Each carbon propeller of a heavy drone is held on its motor by four screws, and this piece lies between their heads and the propeller.

- Propeller hub: 34 mm across, 8 mm thick, flat on top.
- Screws: four M3 x 16 with 5.7 mm heads, on a 20 mm circle. The motor's threads are 7 mm deep.
- The motor's 10 mm centring pilot ends 1 mm below the top of the propeller hub.
- The propeller may pull away from the motor with 100 N, and takes 4 N m of torque.
- It spins at up to 4,500 rpm, outdoors.
- 800 a year.

Bare screw heads would press on only about 70 mm² of carbon. A disc 2 mm thick widens the pressure under each head by up to 2 mm all round, to 9.7 mm across, and so spreads the same clamping over up to 260 mm², nearly four times as much. That matters because the grip has to carry the torque: 4 N m at a 10 mm radius is 400 N round the screw circle. The thrust adds only 25 N a screw.

The disc is 30 mm across, so the heads sit wholly on it and it stays inside the propeller's hub. At 2 mm thick it leaves 16 - 8 - 2 = 6 mm of screw in the 7 mm thread. The pilot ends below it, so it needs no centre hole.

It is faced and parted from 6061 bar, and its four 3.4 mm holes are drilled in a jig. Being round, it adds little imbalance. The outer edge has a 0.5 mm chamfer, and anodising protects it outdoors.

CAD program (CadQuery, mm):

```python
"""Propeller cap."""

import math
import cadquery as cq

CLEAR = {2: 2.4, 2.5: 2.9, 3: 3.4, 4: 4.5, 5: 5.5, 6: 6.6}  # ISO 273 medium
LEAD_IN = 0.5
RIM_ANGLES = (45, 135, 225, 315)
PROP_PCD = 20
CAP_D = 30
CAP_T = 2


def polar(r, angle, across=0):
    c, s = math.cos(math.radians(angle)), math.sin(math.radians(angle))
    return r * c - across * s, r * s + across * c


PROP_HOLES = [polar(PROP_PCD / 2, a) for a in RIM_ANGLES]

cap = (
    cq.Workplane("XY")
    .circle(CAP_D / 2)
    .extrude(CAP_T)
    .faces(">Z")
    .edges()
    .chamfer(LEAD_IN)
    .faces(">Z")
    .workplane(origin=(0, 0, CAP_T))
    .pushPoints(PROP_HOLES)
    .hole(CLEAR[3])
)

result = cap
```
